Four openings of a robot, three over greased bearings and one at the end of a spring housing, need the same closure. Each is a bore of about 100 mm (99.95 at the tightest) in a flat face at least 148 mm across, with four M6 threads on a 122 mm circle. Behind the face, a shaft end and its nut stay 6 mm down. In the spring housing a 24 mm rod end comes up to 4.5 mm under the face, with a nut 42 mm across its corners just behind it. The closure carries no bearing load. It must take a grease nipple or a breather, both M6, in its middle, and keep wash water out. With four to a robot, 1,200 are needed a year.

The rod end decides the inside of this cap. A pilot 4 mm long centres it in the bore but would leave only 0.5 mm in front of the rod. A recess of 56 mm, as deep as the pilot, brings back the full 4.5 mm and also clears the nut. One cap then serves all four places, which is worth more than saving the recess on three of them.

The pilot is 99.78 mm, so it slips in by hand even at the tightest bore. The flange is 140 mm across and 8 mm thick, with four 6.6 mm holes. That thickness gives the M6 thread in the middle eight turns.

I turn it from C45 and drill it on the mill. The outside is painted, with the fits masked. Two bare faces with screws 86 mm apart can't be relied on to keep wash water out, so each time the cap is fitted a bead of flange sealant goes round the joint face, inside the screws, where over 6 mm of face is free for it. Both faces are first wiped clean of grease, and the sealant must cure before the robot is washed. A thin blade in the chamfer under the flange's rim parts the joint again. The wash-down has to be tested.

The part in FreeCAD (millimetres):

```python
"""Pivot cap."""

import math
import FreeCAD as App
import Part
from FreeCAD import Vector

CLEAR = {3: 3.4, 4: 4.5, 5: 5.5, 6: 6.6, 8: 9, 10: 11, 12: 13.5, 16: 17.5, 20: 22}
PILOT_PLAY = 0.22  # off the pilot of a cover
MAIN_BEARING = (65, 100, 23)
MAIN_CAP_D, MAIN_CAP_PCD, CAP_T = 140, 122, 8
Z = Vector(0, 0, 1)


def polar(radius, angle, z=0):
    return Vector(radius * math.cos(math.radians(angle)), radius * math.sin(math.radians(angle)), z)


MAIN_CAP_PILOT = 4
lead = 0.8  # a lead-in on every outer corner

# fitted on flange sealant, inside the screws
pilot = Part.makeCylinder((MAIN_BEARING[1] - PILOT_PLAY) / 2, MAIN_CAP_PILOT, Vector(0, 0, -MAIN_CAP_PILOT))
pilot = pilot.makeChamfer(lead, [e for e in pilot.Edges if abs(e.CenterOfMass.z + MAIN_CAP_PILOT) < 1e-6])
flange = Part.makeCylinder(MAIN_CAP_D / 2, CAP_T)
flange = flange.makeChamfer(lead, [e for e in flange.Edges if isinstance(e.Curve, Part.Circle)])
cap = flange.fuse(pilot).removeSplitter()

# rod room, for the balancer's rod and nut at dead centre
cap = cap.cut(Part.makeCylinder(56 / 2, MAIN_CAP_PILOT, Vector(0, 0, -MAIN_CAP_PILOT)))

# screw holes
for k in range(4):
    cap = cap.cut(Part.makeCylinder(CLEAR[6] / 2, CAP_T + 1, polar(MAIN_CAP_PCD / 2, 20 + 360 * k / 4)))

# grease nipple
cap = cap.cut(Part.makeCylinder(6 / 2, CAP_T + 7, Vector(0, 0, CAP_T), -Z))

result = cap
Part.show(result)
```
